Each end of a toy's crank shaft needs a crank that slides one leg to and fro by 12 mm. The same part must serve both ends and come out half a turn apart. Distances run outward from the shaft's middle. The shaft is a 3 mm steel hexagon that ends at 11.5 mm; from 7.4 mm outward one corner is cut to a flat, 1.2 mm from the axis and on the same side at both ends. A clip's face lies at 7.4 mm. The ABS gearbox wall, from 7.6 to 9.2 mm, has a 6.55 mm hole in which this part is the shaft's bearing; outside it is a 17.3 mm round recess. The leg's acetal slider lies from 11.9 to 14.1 mm, with an upright slot 4.2 mm wide. Speed is 81 rpm, greased. A held leg puts 20 N on the slot. At 100,000 toys a year, two in each, that makes 200,000 parts.

A stroke of 12 mm means a throw of 6 mm. Nylon runs well on both the acetal slider and the ABS wall, so crank, pin and bearing are one nylon moulding.

The hub is a 6.4 mm journal in the 6.55 mm hole. The slider lies outside the wall, so its 20 N puts about 25 N on the journal, whose chamfer leaves it 1.5 mm of the wall: 25 / (6.4 x 1.5) = 2.6 MPa. Outside the wall a disc of 16.6 mm diameter and 2.2 mm thickness carries the pin, nominally 0.3 mm off the slider. The pin is 4 mm thick and reaches just past the slider. A 1.6 mm core from behind keeps it from sinking; it still sees only about 5 MPa.

The bore is a hexagon 0.06 mm under the shaft, with a flat for its cut corner. That flat stands a quarter turn from the pin. Turned over for the other end, the same part puts its pin on the opposite side, so one mould serves both legs.

The model, in CadQuery:

```python
"""Eccentric. Pressed on the shaft. Its hub is the crank's journal; its pin stands on +y, and its key on +x."""

import math
import cadquery as cq

PIN_DRAFT = 0.6  # degrees, on ribs, bosses and bores
CRANK_R = 6
CRANK_PIN_D = 4
SHAFT_AF = 3
SHAFT_L = 23
KEY_FLAT_X = 1.2  # one corner of the hexagon is milled off at both ends, so the eccentrics go on only half a turn apart
CLIP_X = 7.4
CASE_IN = 7.6
CASE_OUT = 9.2
JOURNAL_D = 6.4
SLIDER_X = (11.9, 14.1)

ECCENTRIC_D = 2 * CRANK_R + CRANK_PIN_D + 0.6


def hexagon_bore(play, mouth):
    """For the crank shaft, which comes in at the lead-in at mouth and goes toward +z. The flats carry the torque, and the slider keeps the piece on."""
    rings = []
    for z, grow in ((mouth - 0.1, 0.3), (mouth + 0.5, 0), (SHAFT_L, 0)):
        r = (SHAFT_AF / 2 + play + grow) / math.cos(math.radians(30))
        key = KEY_FLAT_X + 0.05 + grow
        cut = (r - key) * math.tan(math.radians(60))
        corners = [(key, -cut, z), (key, cut, z)]
        corners += [(r * math.cos(math.radians(60 * k)), r * math.sin(math.radians(60 * k)), z) for k in range(1, 6)]
        rings.append(cq.Wire.makePolygon([cq.Vector(*c) for c in corners], close=True))
    return cq.Workplane(obj=cq.Solid.makeLoft(rings, True))


face = SLIDER_X[0] - 0.3

journal = (
    cq.Workplane("XY", origin=(0, 0, CLIP_X))
    .circle(JOURNAL_D / 2)
    .extrude(face - 1 - CLIP_X)
    .faces("<Z")
    .chamfer(0.3)
)
pin = (
    cq.Workplane("XY", origin=(0, CRANK_R, face - 1))
    .circle(CRANK_PIN_D / 2)
    .extrude(SLIDER_X[1] + 0.3 - (face - 1))
    .faces(">Z")
    .chamfer(0.3)
)
pin_bore = (
    cq.Workplane("XY", origin=(0, CRANK_R, CASE_OUT))
    .circle(1.6 / 2)
    .extrude(SLIDER_X[1] - 1 - CASE_OUT, taper=PIN_DRAFT)
)

wheel = (
    cq.Workplane("XY", origin=(0, 0, CASE_OUT + 0.2))
    .circle(ECCENTRIC_D / 2)
    .extrude(face - CASE_OUT - 0.2)
    .union(journal)
    .union(pin)
    .cut(pin_bore)
    .cut(hexagon_bore(-0.03, CLIP_X))
)

result = wheel
```
